- Holds a soft lithium pack, 34 × 105 × 25 mm and 185 g, in a robot that falls over. No screw may point at the pack.
- Datum: mid-plane (x, left positive), hip axes (y, rearward positive), plate under the box (z).
- The pack slides in from behind onto 4 mm foam and lies at y −32 to 73. Its leads leave on the right at y 67 to 72, z 6 to 14.
- Plate below: it also turns up in front of the pack and closes that end. M3 screws come up at x ±22.5, y −26 and 40, and reach 4 mm in.
- Gate: closes on y 77, with M3 screws at x ±22.5, z 25.
- Each side holds two leads by 1.8 × 0.8 mm cable ties: a 4 mm one running down at y 0, z 8, and a 3 mm one running fore and aft at y 47, z 17.5.
- Room: 60 mm between the hip servos, 37 mm high.
- The pack warms in use.
- Five a year.

Bosses, slots and tie points on every side would need several set-ups or a costly mould. For five a year I print the box in PA12, which also won't cut the pouch.

Plate and gate already close the bottom and both ends, so the box is only two walls and a roof, 2 mm thick, with 0.5 mm of play round the pack. The rear mouth is chamfered to lead it in.

All inserts sit in 8.4 mm bosses at x ±22.5. The screws' axes lie 5.5 mm outside the pack's flank, and none points at it. Over the bosses the box is 53.4 mm wide, inside the 60.

A notch 14 mm long and 15 mm high, open to the rear, lets the leads slide in with the pack. Six slots a side let heat out. Small bridges stand 2.8 mm proud, each with a 2.6 × 1.2 mm tunnel for a tie.

CAD program (build123d, mm):

```python
"""Battery box. Slotted sides and roof round the pack; it stands on the plate below at z = 0, and the pack slides in from behind."""

from types import SimpleNamespace as Sizes
from build123d import *

INSERT_D = 4
INSERT_L = 4
SHEET = 2
LEAD_IN = 0.4
CORNER = 1.6                             # corners of the slots
BELLY_FRONT = -38
PAD_T = 4                                                         # foam under the pack and at both its ends
BATTERY = Sizes(w=34, length=105, h=25, front=BELLY_FRONT + SHEET + PAD_T)
GATE_Y = BATTERY.front + BATTERY.length + PAD_T
BOX = Sizes(wall=2, play=0.5, front=-33.5, screws=[(s * 22.5, y) for s in (-1, 1) for y in (-26, 40)], boss_h=8)
BOX_W, BOX_H = BATTERY.w + 2 * (BOX.play + BOX.wall), PAD_T + BATTERY.h + BOX.play + BOX.wall
BOX_SLOTS = Sizes(at=(4, 19), columns=3, rows=2, pitch=(23, 9), w=19, h=5)
BOX_NOTCH = Sizes(length=14, h=15)                                # the pack's leads slide into it
BRIDGE = Sizes(w=7, gap=1.2, roof=1.6, slot=2.6)                  # a printed bridge that takes a cable tie
FEED_BRIDGE, KNEE_BRIDGE = (47, 17.5), (0, 8)                     # on each side of the box
GATE_SCREW = Sizes(x=22.5, z=25, head=12, head_h=2.5, length=6)   # DIN 653
BOSS_D = 8.4
BRIDGE_H = BRIDGE.gap + BRIDGE.roof
X, Y, Z = Vector(1, 0, 0), Vector(0, 1, 0), Vector(0, 0, 1)
ON = (Align.CENTER, Align.CENTER, Align.MIN)


def block(x, y, z, mode=Mode.ADD):
    """A box between three pairs of limits."""
    with Locations((sum(x) / 2, sum(y) / 2, sum(z) / 2)):
        Box(abs(x[1] - x[0]), abs(y[1] - y[0]), abs(z[1] - z[0]), mode=mode)


def both(width):
    return -width / 2, width / 2


def either_side(spot):
    return [(-spot[0], spot[1]), spot]


def drill(d, mouths, into, depth):
    """Plain holes from their mouths along a direction."""
    with Locations(*[Plane(tuple(m), z_dir=into) for m in mouths]):
        Cylinder(d / 2, depth, align=ON, mode=Mode.SUBTRACT)


def lead_in(edge, across, out, length):
    """Chamfers one edge of the box's mouth at the point `edge`: the metal lies `across` from there, and the mouth opens `out`."""
    with BuildSketch(Plane(Vector(edge), x_dir=across, z_dir=across.cross(out))) as corner:
        Polygon((-LEAD_IN, -2 * LEAD_IN), (2 * LEAD_IN, LEAD_IN), (-LEAD_IN, LEAD_IN), align=None)
    extrude(corner.sketch, amount=length / 2, both=True, mode=Mode.SUBTRACT)


def wall_x(x):
    """Sketch plane across X: its axes are y and z."""
    return Plane.YZ.offset(x)


def wall_y(y):
    """Sketch plane across Y: its axes are x and z, and it looks toward -y."""
    return Plane.XZ.offset(-y)


GATE_SCREWS = either_side((GATE_SCREW.x, GATE_SCREW.z))

with BuildPart() as box:
    block(both(BOX_W), (BOX.front, GATE_Y), (0, BOX_H))
    fillet(box.edges().filter_by(Axis.Y).group_by(Axis.Z)[-1], BOX.wall)
    for x, y in BOX.screws:
        with BuildSketch():
            SlotCenterPoint((0, y), (x, y), BOSS_D)
        extrude(amount=BOX.boss_h)
    with BuildSketch(wall_y(GATE_Y)):
        SlotCenterPoint((0, GATE_SCREW.z), GATE_SCREWS[1], BOSS_D)
    extrude(amount=BOX.boss_h)
    with Locations(Pos(0, *FEED_BRIDGE), Pos(0, *KNEE_BRIDGE) * Rot(90, 0, 0)):
        Box(BOX_W + 2 * BRIDGE_H, BRIDGE.w, BRIDGE.w)
        with GridLocations(BOX_W + BRIDGE.gap, 0, 2, 1):
            Box(BRIDGE.gap, BRIDGE.slot, BRIDGE.w, mode=Mode.SUBTRACT)
    inside = BOX_W - 2 * BOX.wall
    block(both(inside), (BOX.front, GATE_Y), (0, BOX_H - BOX.wall), Mode.SUBTRACT)
    lead_in((0, GATE_Y, BOX_H - BOX.wall), Z, Y, inside)
    for side in (-1, 1):
        lead_in((side * inside / 2, GATE_Y, (BOX_H - BOX.wall) / 2), X * side, Y, BOX_H - BOX.wall)
    block((-BOX_W, 0), (GATE_Y - BOX_NOTCH.length, GATE_Y), (0, BOX_NOTCH.h), Mode.SUBTRACT)
    with BuildSketch(wall_x(0)):
        with Locations(BOX_SLOTS.at):
            with GridLocations(*BOX_SLOTS.pitch, BOX_SLOTS.columns, BOX_SLOTS.rows):
                RectangleRounded(BOX_SLOTS.w, BOX_SLOTS.h, CORNER)
    extrude(amount=BOX_W, both=True, mode=Mode.SUBTRACT)
    drill(INSERT_D, [(x, y, 0) for x, y in BOX.screws], Z, INSERT_L + 2)
    drill(INSERT_D, [(x, GATE_Y, z) for x, z in GATE_SCREWS], -Y, INSERT_L + 2)

result = box.part
```
